A regulator's adjusting screw runs in this bush, which also stops it at both ends of its travel. Heights are in mm from the top face of the stainless bonnet that carries the bush.
- Bonnet: tapped M16 × 1, 8 deep, into the spring room; top face 27 wide.
- Screw: stainless, M10 × 1, turned by hand under up to 830 N of upward thrust.
- Upper stop: a 13.5 wide collar on the screw, inserted from below, must be caught at -8.
- Lower stop: a thin nut on the screw, 16 across flats, must land at +3.
- A hard turn of 5 N m at either stop must not loosen the bush.
- Little grease, -20 to 65 °C, 4,000 a year.

A stainless screw in a stainless thread would gall under load, so the bush is brass. It is sawn from hexagon bar, 19.05 across flats, and both threads are cut in one chucking so that the screw stands square.

The two stops fix the length at 11 mm: 8 in the bonnet and a 3 mm head above it. Over that length the 830 N puts only about 5 MPa on the M10 flanks, which suits a thread turned by hand for years.

The collar pushes up and anticlockwise at its stop, which is the way the bush unscrews. The hexagon head allows it to be tightened to 20 N m, four times the hard turn. A relief 2 mm long and 14.5 wide under the head lets it seat flat on the bonnet instead of jamming on the thread's run-out.

The part in OpenSCAD (millimetres):

```openscad
// Threaded bush. z = 0 is its lower end; the bonnet's top face is at z = 8.

$fn = 96;

BREAK = 0.2;    // broken edges
CHAMFER = 0.5;  // handled edges
LEAD = 0.7;     // starts of outside threads
RELIEF_L = 2;
TAN30 = tan(30);
CROWN_W = 4;  // the 30 degree cone that chamfers the corners of a hexagon, on diameter
CROWN_H = CROWN_W / 2 * TAN30;
SCREW_M = 10;
BUSH_M = 16;
BUSH_L = 8;
BUSH_HEAD = 3;
BUSH_AF = 19.05;
BUSH_RELIEF_D = 14.5;

eps = 0.01;

// Revolves an outline of (diameter, z) about Z.
module turn(outline) {
    rotate_extrude()
        polygon([for (p = outline) [p[0] / 2, p[1]]]);
}

module hexagon(across_flats, height) {
    cylinder(d = across_flats / cos(30), h = height, $fn = 6);
}

top = BUSH_L + BUSH_HEAD;
thread_l = BUSH_L - RELIEF_L;
face = BUSH_AF - CHAMFER;

intersection() {
    turn([
        [SCREW_M + 2 * BREAK, 0],
        [BUSH_M - 2 * LEAD, 0],
        [BUSH_M, LEAD],
        [BUSH_M, thread_l],
        [BUSH_RELIEF_D, thread_l],
        [BUSH_RELIEF_D, BUSH_L],
        [face + CROWN_W, BUSH_L],
        [face + CROWN_W, top - CROWN_H],
        [face, top],
        [SCREW_M + 2 * BREAK, top],
        [SCREW_M, top - BREAK],
        [SCREW_M, BREAK]
    ]);
    translate([0, 0, -eps])
        hexagon(BUSH_AF, top + 2 * eps);
}
```
